A smooth PVC housing, 60.3 mm in diameter, is strapped by a steel band into a hard nylon saddle. Something must lie between them to stop the housing turning or creeping once it has been aimed, and to take up small errors in its roundness.

The saddle's seat is a hollow of 31.65 mm radius, 20 mm wide across and 33 mm high. The band pulls the housing straight into it. When the band is slackened the housing turns by hand, and your part must stay behind in the saddle. Expect weeks in sea water and sun, between -2 and 40 °C. Each product has two such seats, so twenty pieces a year.

Grip and give both point to rubber, and EPDM stands up to salt water and sunlight.

The gap sets the thickness: 31.65 - 30.15 = 1.5 mm, a common sheet. The piece is cut flat and bent into the seat by hand, so it needs no mould. Glue keeps it in the saddle when the housing turns.

It covers the full 33 mm of height. Round the housing it spans 34°, which is 18.5 mm across at the seat. That leaves about 0.7 mm of the saddle bare on each side, so no rubber edge hangs out to be peeled off as the housing is turned.

The part in build123d (millimetres):

```python
"""Saddle liner."""

from build123d import *

PIPE_D = 60.3  # 2 inch
BRACKET_H = 33
LINER_T = 1.5
LINER_ARC = 34
SADDLE_R = PIPE_D / 2 + LINER_T


def half_section(*corners):
    """The sketch of a turned piece, from corners given as (diameter, z)."""
    with BuildSketch(Plane.XZ) as section:
        Polygon(*[(d / 2, z) for d, z in corners], align=None)
    return section.sketch


with BuildPart() as liner:
    section = half_section((PIPE_D, -BRACKET_H / 2), (2 * SADDLE_R, -BRACKET_H / 2), (2 * SADDLE_R, BRACKET_H / 2), (PIPE_D, BRACKET_H / 2))
    revolve(section, Axis.Z, LINER_ARC)

result = liner.part
```
